Please design the sacrificial floor of a slurry pump, the face the impeller runs over. Take the top of its squeezed gasket as zero. The gasket's seat is 154 mm across, round an inlet of 72.1 mm bore. The vanes sweep a 142 mm circle with their edges 9 mm above zero, and the pump needs a gap of about 1 mm there. Three 6.6 mm holes lead down through the casing, on a 64 mm radius at 120°, and can be reached from below.

Sand and stones up to 22 mm cross the part at 2900 r/min. It must come out upward through the casing's 160 mm mouth, with the casing left in the robot. Sixty a year, plus spares.

Nine millimetres to the vanes less a 1 mm gap leaves 8 mm, and I use all of it as wear depth. The part is a plain ring, laser-cut from 450 HB wear plate, which comes hard and needs no heat treatment.

At 150 mm outside it reaches 4 mm beyond the vanes all round, stays on the gasket's seat, and passes the 160 mm mouth with 5 mm to spare on each side. The 72.1 mm bore continues the inlet without a step for grit to cut at.

There are no holes in the face. Screw heads would stand in the stream and wear first, so the ring is held from its back, by studs welded on over the three holes in the casing. The plate is warmed before that welding, because steel this hard can crack beside a cold weld. The rest is painted.

CAD program (FreeCAD, mm):

```python
"""Suction liner. Its wear face is unbroken. Three studs on its back hold it, and nothing else hangs on it: with their nuts off, it lifts out through the casing's mouth."""

import FreeCAD as App
import Part
from FreeCAD import Vector

PIPE_D = 76.1
PIPE_WALL = 2
BORE_D = PIPE_D - 2 * PIPE_WALL
LINER_D = 150
LINER_T = 8

t = LINER_T

piece = Part.makeCylinder(LINER_D / 2, t)
bore = Part.makeCylinder(BORE_D / 2, t)

result = piece.cut(bore)
Part.show(result)
```
